One of two load-bearing forks of a pallet truck for 1,200 kg. Distances run forward from the truck's cross wall; heights are from the floor with the forks down.

- Pallet: entry 100 mm high, 227 wide, centred on the fork.
- Load: 6 kN, spread along a 1,200 mm pallet that starts at the frame's front edge, 305 forward. The rollers push up with 6.2 kN, as they bear part of the truck too.
- Linkage: a rod between the ribs pulls with up to 50 kN, and squeezes the fork lengthwise by as much.
- Frame: a thick cross plate lies on the last 305 mm, underside at 85 high.
- Two lengthwise ribs, 10 thick and 48 deep, are welded inside under the top sheet, 67.5 each side of the middle.
- Rollers: two, 82 in diameter and 70 wide, 52 before and behind a point 1,230 forward; their tops reach 82 high.
- Roller arm's pivot pin: 1,060 forward, 61 high, put in from the side; head 29 across.
- A half-round nose is welded on, its centre 1,365 forward.
- 50 a year.

I need a low beam, open below for rollers and linkage. A channel folded from one sheet does that: 5 mm S355, laser-cut flat, then two bends with 10 mm inner radius.

It is 180 wide, which leaves about 24 mm each side in the pallet. The top is at 85 and the lower edges at 30. Nothing props the frame at the cross plate, so the moment is greatest at that plate's front edge: 6.2 kN x 925 mm less 6 kN x 600 mm, or 2.14 kN m. The channel alone, without its ribs, has 8.1 cm3 and would see 264 MPa, too near the 355 MPa at which S355 yields. With its ribs it has 19 cm3 and sees 113 MPa at the lower edges. The rod's squeeze adds 22 MPa at the top, which then sees 84 MPa. So the fork must bear no load before its ribs are welded in.

The rollers' tops stand higher than the top sheet's underside at 80, so I cut a window there, 230 x 124 mm with 15 mm corners. It fits between the ribs, and the rollers stay 3 mm below the fork's surface. A 30 mm hole through both flanges lets the pivot pin's head pass to the ribs, which carry the pin. The hole reaches 76 high and the bends begin at 70, so folding would pull it out of round, and the head has only 0.5 mm to spare all round. This hole is therefore not lasered with the rest, but cut through both flanges after folding, before the ribs go in.

The part in build123d (millimetres):

```python
"""Fork. The cross wall's front is at x = 160, and forward is -x; z is the height from the floor, and y = 0 the fork's middle."""

import math
from build123d import *

FORK_W = 180
FORK_TOP = 85
FORK_BOTTOM = 30
FORK_T = 5
FORK_LENGTH, FORK_HEEL = 1150, -145
NOSE_X = FORK_HEEL - FORK_LENGTH + FORK_W / 2  # centre of the round tip
BOGIE_X = -1070
WINDOW_L, WINDOW_W = 230, 124
ARM_PIVOT = (-900, 61)
BOX_FRONT = 160
REAR = (1, 0, 0)
FAR = (0, 1, 0)
NEAR = (0, -1, 0)
CUT = Mode.SUBTRACT


def aimed(point, way):
    """A place whose z points along way."""
    return Plane(origin=point, z_dir=way).location


def outline(*points):
    """A face through corners (u, v) or (u, v, radius)."""
    spots, runs = [Vector(*p[:2]) for p in points], []
    for k, p in enumerate(points):
        back, on = (spots[k - 1] - spots[k]).normalized(), (spots[(k + 1) % len(spots)] - spots[k]).normalized()
        r, half = p[2] if len(p) > 2 else 0, math.radians(back.get_angle(on)) / 2
        runs.append((spots[k] + back * r / math.tan(half), spots[k] + (back + on).normalized() * r * (1 / math.sin(half) - 1), spots[k] + on * r / math.tan(half)) if r else (spots[k],))
    edges = []
    for run, following in zip(runs, runs[1:] + runs[:1]):
        edges += [Edge.make_three_point_arc(*run)] if len(run) > 1 else []
        edges += [Edge.make_line(run[-1], following[0])] if (run[-1] - following[0]).length > 1e-6 else []
    face = Face(Wire(edges))
    return face if face.normal_at().Z > 0 else -face


def boss(d, start, way, length, mode=Mode.ADD):
    with Locations(aimed(start, way)):
        Cylinder(d / 2, length, align=(Align.CENTER, Align.CENTER, Align.MIN), mode=mode)


def bore(d, start, way, depth):
    boss(d, start, way, depth, CUT)


def channel(w, left, right, t, r):
    """The section of a folded channel: its back lies on v = 0, the legs rise."""
    return outline((-w / 2, left), (-w / 2, 0, r + t), (w / 2, 0, r + t), (w / 2, right), (w / 2 - t, right), (w / 2 - t, t, r), (t - w / 2, t, r), (t - w / 2, left))


with BuildPart() as fork:
    with BuildSketch(Plane((NOSE_X, 0, FORK_TOP), x_dir=NEAR, z_dir=REAR)):
        add(channel(FORK_W, FORK_TOP - FORK_BOTTOM, FORK_TOP - FORK_BOTTOM, FORK_T, 2 * FORK_T))
    extrude(amount=BOX_FRONT - NOSE_X)
    with BuildSketch(Plane((BOGIE_X + 5, 0, FORK_TOP))):
        RectangleRounded(WINDOW_L, WINDOW_W, 15)
    extrude(amount=-FORK_T, mode=CUT)
    bore(30, (ARM_PIVOT[0], -FORK_W / 2, ARM_PIVOT[1]), FAR, FORK_W)  # the pivot pin goes in here

result = fork.part
```
